- Locks a removable foam wing to an airplane's fuselage, and carries the wing's half of the electrical connector.
- Datum: root face; "in" is toward the fuselage. Heights are over the ground.
- Fuselage plate to latch on: top face at 36.9 mm, 1.6 mm thick. Its window is 15 mm wide and runs from 19.4 to 35 mm in.
- A stop over the window, 23 to 29 mm in, has its underside at 42 mm.
- A finger releases the latch from below, 27.5 mm in.
- Connector: 12 × 16 × 6 mm, centred at height 44.6, starting 0.2 mm outside the root face. It must not slide when plugged.
- The body is bedded between two foam shells.
- Pull on the latch: 20 N, when the airplane is lifted by a wing tip with a jerk. It must click in by pushing alone.
- 12,000 a year, left and right alike.

A latch that bends at every use wants PA6, moulded in one piece with the connector's seat.

The tongue is 10 mm wide, 2.3 mm thick and reaches 32 mm in. A barb 1.2 mm deep has a ramp in front and a square face 20 mm in. That leaves 0.6 mm of play to the window's edge, so it always drops. The barb overlaps the plate by 1.1 mm: 20 N on 11 mm² is 1.8 MPa.

To release, the finger lifts the tongue until it meets the stop, 2.7 mm up. The tongue bends 2.5 mm at the finger, a root strain of 1.5 × 2.3 × 2.5 / 27.5² = 1.1 %, which nylon takes repeatedly. At the barb that is about 1.5 mm, enough to clear by 0.4 mm.

In the wing, two lugs key the plate into the foam, so glue isn't alone against the pull. Walls, ledges and end stops hold the connector over the plate.

CAD program (OpenSCAD, mm):

```openscad
// Wing catch.

$fn = 96;

GLUE = 0.1;
DRAFT = 0.6;
CATCH_Z = 37;
CATCH_T = 2.3;
CATCH_HALF = 10;
CATCH_L = 16;
TONGUE_HALF = 5;
TONGUE_L = 32;
BARB_AT = 20;
BARB = 1.2;
// lugs key the plate into the foam along the span
LUG_AT = 8;
LUG_L = 4;
LUG_OUT = 3;
PLUG = [12, 16, 6];
PLUG_Z = 44.6;
PLUG_GAP = 0.2;

top = CATCH_Z + CATCH_T;

// A rectangle at z0, drawn up to z1; it narrows on the way by the draft.
module prism(x0, x1, y0, y1, z0, z1, draft = DRAFT) {
    size = [x1 - x0, y1 - y0];
    inset = (z1 - z0) * tan(draft);
    translate([(x0 + x1) / 2, (y0 + y1) / 2, z0])
        linear_extrude(z1 - z0, scale = [1 - 2 * inset / size[0], 1 - 2 * inset / size[1]])
            square(size, center = true);
}

// The plan of the catch's plate with its two lugs, about the wing's root.
module catch_plan(x0, x1, lug_x) {
    translate([x0, -CATCH_HALF])
        square([x1 - x0, 2 * CATCH_HALF]);
    translate([lug_x - LUG_L / 2, -CATCH_HALF - LUG_OUT])
        square([LUG_L, 2 * (CATCH_HALF + LUG_OUT)]);
}

// Two walls with ledges and end stops, which carry one half of the wing connector over the plate.
module cradle(z) {
    side = PLUG[1] / 2;
    back = PLUG_GAP + PLUG[0] + GLUE;
    for (m = [0, 1])
        mirror([0, m, 0]) {
            prism(PLUG_GAP, CATCH_L, side, CATCH_HALF, z, PLUG_Z + PLUG[2] / 2);
            prism(1.2, back + 1, side - 1.4, side + 0.5, z, PLUG_Z - PLUG[2] / 2 - GLUE);
            prism(back - GLUE, back + 2, side - 1.4, side + 0.5, z, PLUG_Z + 1);
        }
}

// the tongue, with a ramp that leads in and a square face that locks
module tongue() {
    rotate([90, 0, 0])
        linear_extrude(2 * TONGUE_HALF, center = true)
            polygon([
                [1, CATCH_Z],
                [1, top],
                [3 - TONGUE_L, top],
                [-TONGUE_L, top - 0.6],
                [-TONGUE_L, CATCH_Z + 0.7],
                [2 - TONGUE_L, CATCH_Z],
                [-BARB_AT - 5, CATCH_Z],
                [-BARB_AT - 1.5, CATCH_Z - BARB],
                [-BARB_AT, CATCH_Z - BARB],
                [-BARB_AT, CATCH_Z]
            ]);
}

union() {
    translate([0, 0, CATCH_Z])
        linear_extrude(CATCH_T)
            catch_plan(PLUG_GAP, CATCH_L, LUG_AT);
    tongue();
    cradle(top);
}
```
